Cooling air for a robot's computer starts at a fan in the lower body and has to reach the torso above. This part leads it through the waist. Heights are from the fan's top face, on the fan's axis.

- Fan: 80 mm square, 25 mm deep, with a 76 mm throat and four screw holes on a 71.5 mm square. M4 screws pass through part and fan from above.
- The waist's rim ends at 92 mm. Air has to be let out above it, or it falls back into the lower body.
- From 78 mm up, a recorder stands 41 mm ahead of the axis. Elsewhere there are nearly 50 mm of room all round. Only the recorder's 4 mm supply lead runs closer: straight down past duct and fan, its middle 44 mm beside the axis.
- The air is warm, but filtered and dry.
- The part carries only itself, at 3 g over kerbs.
- 240 a year.

The duct is a plain cone on a square flange, 124 mm tall, so its mouth lies 32 mm above the waist's rim. It starts at the fan's 76 mm throat without a step, and narrows to 64 mm. At the recorder's lower edge its outside radius is about 36 mm, which leaves 5 mm of the 41.

It is printed in PETG, standing on its flange. The walls lean inward by less than 3°, so it needs no supports, and 240 a year wouldn't repay a mould. The 1.6 mm wall is enough for a part that carries only itself.

The flange is 80 mm square like the fan and 3 mm thick. It passes the recorder's lead by 2 mm. Its four 4.5 mm holes lie outside the cone, where a key reaches the screws straight from above.

CAD program (CadQuery, mm):

```python
"""Air duct. Leads a fan's air up through the waist to the computer."""

import cadquery as cq

FAN = (80, 25)
FAN_PITCH = 71.5
DUCT_H, DUCT_MOUTH, DUCT_WALL, DUCT_FLANGE = 124, 64, 1.6, 3
CLEARANCE = {3: 3.4, 4: 4.5, 5: 5.5, 6: 6.6, 8: 8.4}

r, mouth = FAN[0] / 2 - 2, DUCT_MOUTH / 2
duct = (
    cq.Workplane("XY")
    .box(FAN[0], FAN[0], DUCT_FLANGE, centered=(True, True, False))
    .edges("|Z")
    .fillet(4)
    .faces(">Z")
    .workplane()
    .rarray(FAN_PITCH, FAN_PITCH, 2, 2)
    .hole(CLEARANCE[4])
    .union(cq.Workplane(obj=cq.Solid.makeCone(r + DUCT_WALL, mouth + DUCT_WALL, DUCT_H)))
    .cut(cq.Workplane(obj=cq.Solid.makeCone(r, mouth, DUCT_H)))
)

result = duct
```
